- Lower half of a drone's slide-in battery, which locks in place and is released by thumb.
- Datum: centre of the tunnel floor at its inner end; r rearward, u up, in mm.
- Tunnel: 28.3 wide, 20.95 high at r 0, 71.5 long, each wall opening 0.52° rearward.
- Belly outside at u −1.8. Catch window r 48.1 to 51.3, 8.6 wide; open notch from r 54.0 to the tail, 18.8 wide.
- Lid meets at u 9.7, joined for good.
- Contents: two cells, together 25 × 55 × 15, 42 g, on a 24 × 52 plate at u 2.15, with 1.5 foam ahead; charging board 25.2 × 9.9, underside at u 7.3, from r 1.1.
- Inner end: USB-C socket 8.94 × 3.26, 6.5 right; power socket 9.0 wide, 6.0 left.
- Cells must stay enclosed in a 1 m fall.
- 50,000 yearly.

A pack that slides in easily yet sits without rattle needs a taper. The case follows the tunnel's 0.52° with 0.12 mm of play a side. It is injection moulded in ABS with 1.0 mm walls. A ridge on the rim, 0.4 wide and 0.3 high, melts when the lid is welded on by ultrasound.

The latch is part of the case: a tab 8 mm wide and 1.3 thick in a keel that fills the belly's notch. Its barb drops into the window. Pressed 0.5 mm at the front grip rib, 9.4 mm from the root, the tab strains 3 × 1.3 × 0.5 / (2 × 9.4²) = 1.1 %, and the barb rises about 1.2 mm, where 0.8 frees it. A stub then meets the plate under the cells, so a hard thumb cannot overbend the tab.

Four long ribs carry that plate. A 1.2 mm bulkhead with two gussets stops the cells in a crash. Guides inside the lid's walls align the halves, and the front pair also backs the charging board against the plug's push.

CAD program (CadQuery, mm):

```python
"""Battery case. x points left, y rearward and z up; the brief's datum lies at x 0, y -19.5, z 12.8."""

import math
import cadquery as cq

THIN = 1.0  # walls
DRAFT = 1.0
DEEP_DRAFT = 0.6  # outer walls and ribs
BELLY_Z = 11.0
TAIL_Y = 52.0
BAY_Y, BAY_HALF, BAY_Z = -19.5, 14.15, (12.8, 33.75)  # at its inner end
BAY_DRAFT = 0.52
LATCH_HALF, LATCH_Y = 9.4, 34.5  # notch in the belly
CATCH_Y = (28.6, 31.8)  # window in the belly, in which the barb catches
PLUG_X = 6.0
PLUG_Z = 23.2
PLUG_W = 9.0
PLUG_H = 4.6
PACK_PLAY, PACK_SPLIT_Z = 0.12, 22.5
PACK_HALF, PACK_Z = BAY_HALF - PACK_PLAY, (BAY_Z[0] + PACK_PLAY, BAY_Z[1] - PACK_PLAY)  # at its inner end
DIRECTOR = (0.4, 0.3)  # width and height of the ridge that melts in the ultrasonic weld
CELL, CELL_Y, CELL_SEAL = (25.0, 55.0, 7.5), 23.0, 2.5  # 1.8 stays free over the cells, 12 % for swelling
GUARD = (24.0, 52.0, 1.0)
GUARD_Z = 14.95
CELL_Z = GUARD_Z + GUARD[2]
CELL_PAD = (24.0, 3.0, 1.5)
BULKHEAD_Y, BULKHEAD_T = CELL_Y - CELL[1] / 2 + CELL_SEAL - CELL_PAD[2], 1.2
CELL_PAD_Z = (CELL_Z, CELL_Z + 2 * CELL[2] - 2.5)  # below and above the cells' sealed ends
CHARGER_Z, USB_X = 20.1, -6.5
TAB_HALF = 4.0
TAB_T = 1.3
TAB_ROOT_Y = 50.0
BARB_Z, BARB_PLAY = 11.55, 0.2
GRIP_Y, GRIP_H, GRIP_TRAVEL = (40.6, 43.0, 45.4), (0.6, 0.45, 0.3), 0.5  # the finger meets the rib farthest from the root


def tan(degrees):
    return math.tan(math.radians(degrees))


def whole(half):
    """The corners of a symmetric outline from those of its +x half."""
    return half + [(-c[0], *c[1:]) for c in half[::-1] if c[0]]


def rectangle(x0, x1, y0, y1, r=0):
    return [(x0, y0, r), (x1, y0, r), (x1, y1, r), (x0, y1, r)]


def outline(corners, z=0.0, inset=0.0):
    """A closed wire at height z through corners (x, y, radius), moved inward by inset."""
    points = [cq.Vector(c[0], c[1], z) for c in corners]
    count = len(points)
    sense = math.copysign(1, sum(points[i - 1].cross(points[i]).z for i in range(count)))
    ends = []
    for i, corner in enumerate(corners):
        a = (points[i] - points[i - 1]).normalized()
        b = (points[(i + 1) % count] - points[i]).normalized()
        bend = math.atan2(a.cross(b).z, a.dot(b))
        point = points[i] + cq.Vector(-a.y - b.y, a.x + b.x, 0) * (sense * inset / (1 + a.dot(b)))
        if corner[2]:
            r = max(corner[2] - inset * math.copysign(1, bend * sense), 0.2)
            back = r * math.tan(abs(bend) / 2)
            middle = point + (b - a).normalized() * (r / math.cos(bend / 2) - r)
            ends.append((point - a * back, middle, point + b * back))
        else:
            ends.append((point,))
    edges = []
    for here, after in zip(ends, ends[1:] + ends[:1]):
        if len(here) == 3:
            edges.append(cq.Edge.makeThreePointArc(*here))
        edges.append(cq.Edge.makeLine(here[-1], after[0]))
    return cq.Wire.assembleEdges(edges)


def loft(*wires):
    return cq.Workplane(obj=cq.Solid.makeLoft(list(wires), True))


def tiers(corners, *levels):
    """A straight-sided loft of one outline through levels (z, inset)."""
    return loft(*(outline(corners, z, inset) for z, inset in levels))


def block(x0, x1, y0, y1, z0, z1, draft=0.0, r=0):
    """The rectangle at z0, drawn to z1 and narrowing by draft."""
    if draft:
        return tiers(rectangle(x0, x1, y0, y1, r), (z0, 0), (z1, abs(z1 - z0) * tan(draft)))
    body = cq.Workplane("XY", origin=((x0 + x1) / 2, (y0 + y1) / 2, z0)).rect(x1 - x0, y1 - y0).extrude(z1 - z0)
    return body.edges("|Z").fillet(r) if r else body


def slot(x, y, length, width, z0, z1, draft=0.0):
    return block(x - length / 2, x + length / 2, y - width / 2, y + width / 2, z0, z1, draft, width / 2 - 0.04)


def pack_taper(y):
    return (y - BAY_Y) * tan(BAY_DRAFT)


def pack_plan():
    return whole([(PACK_HALF, BAY_Y - 0.05, 1.5), (PACK_HALF + pack_taper(TAIL_Y), TAIL_Y - 0.1, 0.6)])


def pack_skin(inset):
    """The case, running on past its seam."""
    end = PACK_Z[0] + inset
    lean, bevel = abs(end - PACK_SPLIT_Z) * tan(DEEP_DRAFT), 0.6 * (1 - inset / 2)
    slope = cq.Location((0, BAY_Y, end), (1, 0, 0), -BAY_DRAFT) * cq.Location((0, -BAY_Y, 0))
    return loft(
        outline(pack_plan(), PACK_SPLIT_Z + 1 + inset, inset - tan(DEEP_DRAFT)),
        outline(pack_plan(), bevel, inset + lean).moved(slope),
        outline(pack_plan(), 0, inset + lean + bevel).moved(slope),
    )


def bulkhead(edge, root):
    """A cross wall with two gussets ahead of the cells, from its free edge to the floor."""
    front = BULKHEAD_Y - BULKHEAD_T
    gusset = loft(
        *(
            outline(rectangle(4.5 - wide, 5.5 + wide, front - long, front + 0.1), z)
            for z, long, wide in ((edge, 0.8, 0), (root, 3.6, 0.1))
        )
    )
    wall = block(-15, 15, front, BULKHEAD_Y, edge, root, -DEEP_DRAFT)
    return wall.union(gusset).union(gusset.mirror("YZ"))


def energy_director():
    width, high = DIRECTOR
    ridge = tiers(
        pack_plan(),
        (PACK_SPLIT_Z - 0.1, (THIN - width) / 2),
        (PACK_SPLIT_Z, (THIN - width) / 2),
        (PACK_SPLIT_Z + high, THIN / 2 - 0.03),
    )
    return ridge.cut(
        tiers(
            pack_plan(),
            (PACK_SPLIT_Z - 0.2, (THIN + width) / 2),
            (PACK_SPLIT_Z, (THIN + width) / 2),
            (PACK_SPLIT_Z + high + 0.01, THIN / 2 + 0.03),
        )
    )


def pack_ports():
    """USB-C receptacle, 8.94 x 3.26, and the blade socket."""
    low = CHARGER_Z + 0.75
    high = 2 * PACK_SPLIT_Z - low + 0.1
    usb = (
        cq.Workplane("XZ", origin=(USB_X, BAY_Y - 1, (low + high) / 2))
        .rect(9.2, high - low)
        .extrude(-2.6)
        .edges("|Y")
        .fillet(1.0)
    )
    socket = block(
        PLUG_X - PLUG_W / 2 - 0.1, PLUG_X + PLUG_W / 2 + 0.1, BAY_Y - 1, BAY_Y + 1.6, low, PLUG_Z + PLUG_H / 2 + 0.05
    )
    return usb.union(socket)


def keel(inset):
    """The part of the case that lies flush with the belly and carries the latch."""
    half = LATCH_HALF - 0.2 - inset
    return block(
        -half, half, LATCH_Y + 0.25 + inset, TAIL_Y - 0.3 - inset,
        PACK_Z[0] + inset, BELLY_Z + inset * TAB_T / THIN, 0, 0.6,
    )


def tab_slot():
    front = CATCH_Y[0] + 0.5
    return block(-TAB_HALF - 0.7, TAB_HALF + 0.7, front - 0.7, TAB_ROOT_Y, 10, 15).cut(
        block(-TAB_HALF, TAB_HALF, front, TAB_ROOT_Y + 1, 9, 16)
    )


def lid_guide(y0, y1, thick):
    """A round-edged rib of the case that rises inside the lid's wall, with a lead-in."""
    wall, top = PACK_HALF + pack_taper(y0) - THIN - 0.08, PACK_SPLIT_Z + thick + 0.2
    rib = block(wall - thick, wall + 1, y0, y1, PACK_SPLIT_Z, PACK_Z[0] - 1, -DEEP_DRAFT, 0.25)
    return rib.union(
        tiers(rectangle(wall - thick, wall, y0, y1, 0.25), (PACK_SPLIT_Z, 0), (top - 0.35, 0), (top, 0.08))
    )


def make_battery_case():
    floor, nose, catch = BELLY_Z, CATCH_Y[0] + 0.5, CATCH_Y[1] - BARB_PLAY
    low = PACK_Z[0] - pack_taper(nose)

    # carry the guard
    inside = block(10, 11, BULKHEAD_Y + 3, TAIL_Y, GUARD_Z, floor).union(
        block(TAB_HALF + 1.3, TAB_HALF + 2.3, CATCH_Y[0] - 2, TAIL_Y, GUARD_Z, floor)
    )
    # seats of the board
    for y in (3, 9):
        inside = inside.union(block(11.7, 15, BAY_Y + y, BAY_Y + y + 1, CHARGER_Z, floor, -DEEP_DRAFT))
    # the first also backs the board against the plug
    inside = inside.union(lid_guide(BAY_Y + 11.15, BULKHEAD_Y - 0.3, 1.2)).union(lid_guide(45, 48, 0.6))
    inside = inside.mirror("YZ", union=True).union(bulkhead(CELL_PAD_Z[0] + CELL_PAD[1], floor))
    ribs = inside.intersect(pack_skin(THIN / 2).union(keel(THIN / 2)))

    barb = (
        cq.Workplane("YZ", origin=(-TAB_HALF, 0, 0))
        .polyline([(nose, low + 0.5), (nose, low), (catch - 0.5, BARB_Z), (catch, BARB_Z), (catch, low + 0.5)])
        .close()
        .extrude(2 * TAB_HALF)
    )

    case = (
        pack_skin(0)
        .union(keel(0))
        .cut(block(-20, 20, -30, 60, PACK_SPLIT_Z, 30))
        .cut(pack_skin(THIN).union(keel(THIN)))
        .union(ribs)
        .union(energy_director())
        .union(barb)
    )
    for y, h in zip(GRIP_Y, GRIP_H):
        case = case.union(slot(0, y, 6.6, 1.1, BELLY_Z + 0.2, BELLY_Z - h, 10))
    # stops the tab on the guard
    stop = block(
        1 - TAB_HALF, TAB_HALF - 1, GRIP_Y[0] - 0.6, GRIP_Y[0] + 0.6, GUARD_Z - GRIP_TRAVEL, BELLY_Z + 0.5, -DRAFT
    )
    return case.union(stop).cut(tab_slot()).cut(pack_ports())


result = make_battery_case()
```
